Each rider in our two-seat gondola holds an upright grip on either side. This is the bar on the side toward the middle, and it also runs back along the seat as part of the welded frame.

Datum: the front face of the cross beam, at the height of the bar's lower run. The beam is 30 mm high there. The grip's upper end has to be 498 mm ahead and 465 mm up. Two stubs, hollowed for a 32 mm round, meet the lower run from the seat's side at 65 and 340 mm ahead. A 32 mm hoop lies along its top from about 200 to 380 mm ahead. The rubber grip is bought, 235 mm long with a 32 mm bore.

A rider may pull with 500 N in any direction, even at the very top. Volume: 24 a year.

A single bent tube gives the rider a smooth bar and the frame a straight rail, with no joint at the corner where the bending is greatest. The grip and stubs set the outside at 32 mm.

For the wall I check a 500 N pull at the top: 500 × 465 = 232 Nm. A 3 mm wall has a section modulus of 1,815 mm³, so it sees 128 MPa. Structural steel S355 bears that well and welds without special care.

There is one bend of nearly 90°, with a 64 mm radius, twice the diameter. Above it some 400 mm of the upright is straight, enough for the 235 mm grip. The lower run is 504 mm long to the corner and ends square against the beam's face, where it is welded.

The part in build123d (millimetres):

```python
"""Inner grab bar. x runs to the rear and z up; the brief's datum, on the beam's front face, lies at x = -230, z = -165."""

import math
from build123d import *

BAR_Z = -165
TUBE_D = 32
TUBE_WALL = 3
TUBE_BEND = 64
GRAB_PATH = [(-728, 300), (-734, BAR_Z), (-152, BAR_Z), (-152, 74)]
BEAM = (80, 30)
BEAM_X = -190
BEAM_FRONT = BEAM_X - BEAM[0] / 2
SUB = Mode.SUBTRACT


def rounded_path(points, radii, close=False):
    """Straights through the points, with an arc of the given radius at each corner."""
    points, legs = [Vector(p) for p in points], []
    for k, (p, r) in enumerate(zip(points, radii)):
        if not r:
            legs.append([p])
            continue
        a, b = (points[k - 1] - p).normalized(), (points[(k + 1) % len(points)] - p).normalized()
        half = math.radians(a.get_angle(b)) / 2
        legs.append([p + a * (r / math.tan(half)), p + (a + b).normalized() * (r / math.sin(half) - r), p + b * (r / math.tan(half))])
    edges = []
    for k, leg in enumerate(legs):
        if len(leg) == 3:
            edges.append(Edge.make_three_point_arc(*leg))
        if close or k + 1 < len(legs):
            edges.append(Edge.make_line(leg[-1], legs[(k + 1) % len(legs)][0]))
    return Wire(edges)


def bent_tube(points, d, wall, radius):
    path = rounded_path(points, [0, *[radius] * (len(points) - 2), 0])
    with BuildSketch(Plane(points[0], z_dir=Vector(points[1]) - Vector(points[0])), mode=Mode.PRIVATE) as end:
        Circle(d / 2)
        Circle(d / 2 - wall, mode=SUB)
    sweep(end.sketch, path)


GRAB_POINTS = [(x, 0, z) for x, z in GRAB_PATH]
INNER_GRAB_POINTS = [*GRAB_POINTS[:2], (BEAM_FRONT, *GRAB_POINTS[1][1:])]

with BuildPart() as bar:  # it ends on the beam
    bent_tube(INNER_GRAB_POINTS, TUBE_D, TUBE_WALL, TUBE_BEND)

result = bar.part
```
